- Two of these stand on top of a steel mast and carry a rope sheave between them.
- Datum: the sheave's axis, horizontal. The mast's flat steel cap lies 37 mm below it and reaches 24 mm to either side of it.
- Sheave: 68 mm in diameter, 19 mm wide; the space between the two pieces is 22.2 mm. Its pin is 12 mm.
- Two 3 mm ropes run up, over the top and down. When slack they must not leave the grooves: two bought 6 mm pins, across the gap, are to stand no more than 1 mm off the rim.
- Load: 4,060 N downward on the axis at the winch's peak, shared by both pieces. On their way down to the winch's drum the ropes lean up to 3° along the axis, which adds up to 100 N sideways.
- A moving part comes down to 73 mm above the axis.
- 400 a year; damp and dusty.

Each piece takes 2,030 N down and at most 100 N sideways, so a flat upright plate works. It is laser cut from 4.76 mm S235 and welded to the cap.

The foot is 40 mm wide, which leaves 4 mm of cap on each side for the weld. This is the narrowest section: 2,030 / (40 × 4.76) = 11 MPa. Should one piece take the whole side pull, it adds 100 × 37 / (40 × 4.76² / 6) = 24 MPa of bending there; the sum of 35 MPa is far below the steel's yield of 235. The pin presses on its hole with 2,030 / (12 × 4.76) = 36 MPa.

Above, the plate widens to 68 mm, the sheave's own diameter, to hold the two rope keepers. Their holes lie 38 mm from the axis: 34 for the rim, 1 for the gap and 3 for the pin's radius. They sit 45° to each side of the top, within the roped half. About 4 mm of metal remains outside each.

The pin and keeper holes are drilled and reamed through the pair after welding, so that they line up.

The model, in CadQuery:

```python
"""Mast cheek."""

import math
import cadquery as cq

PLATE_5 = 4.76
PIN_D = 12
SHEAVE_D = 68
KEEPER_PIN, KEEPER_R, KEEPER_ANGLES = (6, 32), 38, (45, 30, 45)
MAST_SHEAVE_H = 37
SIDES = (-1, 1)


def both_sides(half):
    return half + [(-u, v) for u, v in reversed(half)]


def keepers(angle):
    """Two pins stand across the roped half of a sheave, a third of a rope's thickness off its rim."""
    return [(s * KEEPER_R * math.sin(math.radians(angle)), KEEPER_R * math.cos(math.radians(angle))) for s in SIDES]


def make_mast_cheek():
    """The origin lies on the sheave's axis, and y looks toward the middle of the ropes' wrap."""
    r = SHEAVE_D / 2
    plate = (
        cq.Workplane("XY", origin=(0, 0, -PLATE_5 / 2))
        .polyline(both_sides([(20, -MAST_SHEAVE_H), (r, 10), (r, r)]))
        .close()
        .extrude(PLATE_5)
    )
    plate = plate.edges("|Z").edges(">>Y[1]").fillet(10)
    plate = plate.edges("|Z").edges(">Y").fillet(7)
    return (
        plate.faces(">Z")
        .workplane(origin=(0, 0, 0))
        .hole(PIN_D)
        .pushPoints(keepers(KEEPER_ANGLES[0]))
        .hole(KEEPER_PIN[0])
    )


result = make_mast_cheek()
```
